The head of a small syringe plunger pushes cell samples through an analyser, at rates down to 20 µL/min. Distances are from the barrel's valve end, with the plunger fully up.
- Barrel: honed glass, bore 6.5 mm, with a mouth widened to 7.3 mm.
- The head's front comes to 0.5 mm, so that little liquid stays behind.
- Rod: its flat shoulder, 5 mm across, stands at 11.5 mm. From it an M3 stud reaches 7 mm up into the head.
- Seal: an FKM O-ring, 4.8 mm inside and 1 mm thick.
- The head must wipe the glass clean between samples and slide without added grease.
- Pressure is 3 bar on 33.2 mm², or 10 N. A stalled drive could reach 130 N.
- Samples and diluted bleach touch it.
- Make 400 a year.

A head that runs dry on glass and meets bleach suits PTFE, turned and tapped from bar. PTFE creeps, so it isn't trusted to seal alone: an O-ring keeps the seal pressed on the glass, and the head's lands wipe.

Two lands, 6.54 mm across, press lightly on the 6.5 mm bore in front of and behind the seal. The front edge is chamfered to enter the barrel. Behind the lands the body drops to 6 mm and doesn't rub.

The seal is a PTFE slipper ring, 0.35 mm thick, with the O-ring under it. The groove's floor is 4.1 mm across, which leaves (6.5 - 2 x 0.35 - 4.1) / 2 = 0.85 mm for the 1 mm O-ring, a squeeze of 15%. At 1.4 mm wide the groove gives the O-ring room to spread.

A bare O-ring would need only a shallower groove, with a floor of 4.8 mm, but it would miss the need to slide without grease, because the FKM would rub on the glass too. At 20 µL/min the head moves only 20 / 33.2 = 0.6 mm/min, and ungreased rubber sticks and slips at that speed, so the flow would pulse. With the slipper ring, only PTFE touches the glass. The ring is 1.3 mm wide; the 0.1 mm of side play leaves it free to follow the bore. To pass over the front land it stretches from 5.8 to 6.54 mm inside, or 13%, so it is then pressed back to size in a 6.5 mm sleeve.

The brief's 4.8 mm O-ring is too large for this floor. The seal's designer is asked to change it to 4 x 1 mm, also FKM, and to add the slipper ring.

The length is 11.5 - 0.5 = 11 mm. The M3 thread is 8 mm deep, so the 7 mm stud doesn't bottom and the rod's shoulder seats. That shoulder bears on 12.6 mm²: 10 / 12.6 = 0.8 MPa. A stall at 130 N would give about 10 MPa, which may dent PTFE and is to be tested. The groove is weaker still: its 4.1 mm floor lies round the 2.5 mm tapping hole, which leaves 8.3 mm², and a stall could put 130 / 8.3 = 16 MPa on it. So the test must cover the groove too.

The part in OpenSCAD (millimetres):

```openscad
// Plunger tip, drawn upside down: z = 0 is its front, 0.5 mm from the barrel's valve end, and z runs toward the rod.

$fn = 96;

PITCH = 0.5;  // M3
BORE = 6.5;
BARREL_D = 9;
TIP_L = 11;
STUB_L = 7;
TIP_GROOVE = [4.1, 1.5, 2.9];  // diameter, bottom, top
LAND_L = 4;
CHAMFER = 0.4;
eps = 0.01;


module drill(d, depth) {
    translate([0, 0, -depth])
        cylinder(d = d, h = depth + eps);
}

// A blind thread, with room for the tap below it.
module tap(d, depth) {
    drill(d, depth);
    drill(d - PITCH, depth + 3 * PITCH);
}

module rod(d, z0, z1) {
    translate([0, 0, z0])
        cylinder(d = d, h = z1 - z0);
}

// two lands wipe the bore; between them an O-ring presses a PTFE slipper ring on the glass
module lands() {
    r = (BORE + 0.04) / 2;
    rotate_extrude()
        polygon([
            [0, 0],
            [r - CHAMFER, 0],
            [r, CHAMFER],
            [r, LAND_L],
            [0, LAND_L]
        ]);
}

module groove() {
    difference() {
        rod(BARREL_D, TIP_GROOVE[1], TIP_GROOVE[2]);
        rod(TIP_GROOVE[0], TIP_GROOVE[1] - eps, TIP_GROOVE[2] + eps);
    }
}


difference() {
    union() {
        lands();
        rod(BORE - 0.5, 0, TIP_L);
    }
    groove();
    translate([0, 0, TIP_L])
        tap(3, STUB_L + 1);
}
```
